Behind a robot vacuum's suction mouth a soft blade wipes the floor. This part clamps the blade's flange up against the roller guard. Datum: the floor under the robot's centre; y back, z up, in mm.

The guard's flat underside is at z 7. The flange is 1.15 thick and covers x −72 to 77, y 33.4 to 45. It has 4.8 holes at x −66, −23, 25 and 70, all at y 41, in line with pilot holes in the guard for 2.2 × 6.5 screws with 4.2 heads. Ahead of y 33.4 the blade must bend freely.

Two felt pads, 13 × 5, are stuck underneath at x −52 and 56, y 39. Keep the part above z 4. A snag on a sill can pull with 34 N. Wet grit. 300,000 a year.

Screwed straight onto rubber, the joint would creep and loosen. I therefore give the bar four collars, 4.7 mm across and 1 mm high, that pass through the flange's holes and stand on the guard. The screws clamp hard plastic, and the flange is squeezed by just 0.15 mm.

The bar is 149 × 11 mm and 1.8 mm thick, so it presses on the flange's whole length and ends at z 4.2. Its front edge is at y 34, behind the blade's bend. The sides slope by 5°.

ABS is enough: a 34 N snag is under 9 N for each screw if all four share it. If it catches beside one screw, that one takes nearly all 34 N: about 3 MPa over its collar's 11.6 mm², where ABS bears some 40 MPa. It is injection moulded, collars included, in a simple two-part mould. Shallow recesses take part of each screw head; the rest stands about 1 mm below the bar, which is a point to watch on thick rugs.

CAD program (build123d, mm):

```python
"""Scraper bar."""

import math
from build123d import *

DRAFT = 1.0
SMALL = dict(d=2.2, length=6.5, head=4.2, high=1.8, pilot=1.75, clear=2.7, boss=4.8)  # thread-forming screw 2.2 x 6.5
GUARD_OPENING = (-72, 77, -2, 32)
SCRAPER_SCREWS, SCRAPER_Y = (-66, -23, 25, 70), 41


def outline(*corners):
    """A face through corners (x, y), or (x, y, radius) where a corner is round."""
    points, spans, edges = [Vector(*c[:2]) for c in corners], [], []
    for i, (corner, p) in enumerate(zip(corners, points)):
        if len(corner) < 3 or not corner[2]:
            spans.append((p,))
            continue
        a, b = (points[i - 1] - p).normalized(), (points[(i + 1) % len(points)] - p).normalized()
        half, r = math.radians(a.get_angle(b)) / 2, corner[2]
        spans.append((p + a * (r / math.tan(half)), p + (a + b).normalized() * (r / math.sin(half) - r), p + b * (r / math.tan(half))))
    for span, following in zip(spans, spans[1:] + spans[:1]):
        if len(span) == 3:
            edges.append(Edge.make_three_point_arc(*span))
        if (span[-1] - following[0]).length > 1e-6:
            edges.append(Edge.make_line(span[-1], following[0]))
    face = Face(Wire(edges))
    return face if face.normal_at().Z > 0 else -face


def block(x0, x1, y0, y1, r=0):
    return outline((x0, y0, r), (x1, y0, r), (x1, y1, r), (x0, y1, r))


def disc(r, x=0, y=0):
    """A circle's face, with its seam at the back."""
    return Face(Wire.make_circle(r, Plane((x, y, 0), x_dir=(0, 1, 0), z_dir=(0, 0, 1))))


def pull(sketch, a, b, draft=DRAFT, axis="Z"):
    """A sketch extruded from a, where it has its size, to b; it narrows by the draft. Across X it is drawn in (y, z), across Y in (x, z)."""
    plane, way = {"Z": (Plane.XY, 1), "X": (Plane.YZ, 1), "Y": (Plane.XZ, -1)}[axis]
    (face,) = sketch.faces()
    solid = Solid.extrude(Pos(0, 0, way * a) * face, (0, 0, way * (b - a)))
    if draft:
        sides = [f for f in solid.faces() if abs(f.normal_at().Z) < 0.5]
        solid = solid.draft(sides, Plane((0, 0, way * a), z_dir=(0, 0, way * (b - a))), draft)
    return plane.location * solid


def peg(x, y, d, a, b, draft=DRAFT, axis="Z"):
    return pull(disc(d / 2, x, y), a, b, draft, axis)


def bore(x, y, d, a, b, axis="Z"):
    return peg(x, y, d, a, b, 0, axis)


def cut(*tools):
    add(list(tools), mode=Mode.SUBTRACT)


def join(*features):
    add(list(features))


x0, x1, _, y1 = GUARD_OPENING
with BuildPart() as bar:
    add(pull(block(x0, x1, y1 + 2, SCRAPER_Y + 4, 1), 6, 4.2, 5))
    join(*(peg(x, SCRAPER_Y, 4.7, 6, 7) for x in SCRAPER_SCREWS))  # the screws clamp through these collars
    cut(*(bore(x, SCRAPER_Y, SMALL["clear"], 4, 7) for x in SCRAPER_SCREWS), *(bore(x, SCRAPER_Y, SMALL["head"] + 0.5, 4, 4.9) for x in SCRAPER_SCREWS))

result = bar.part
```
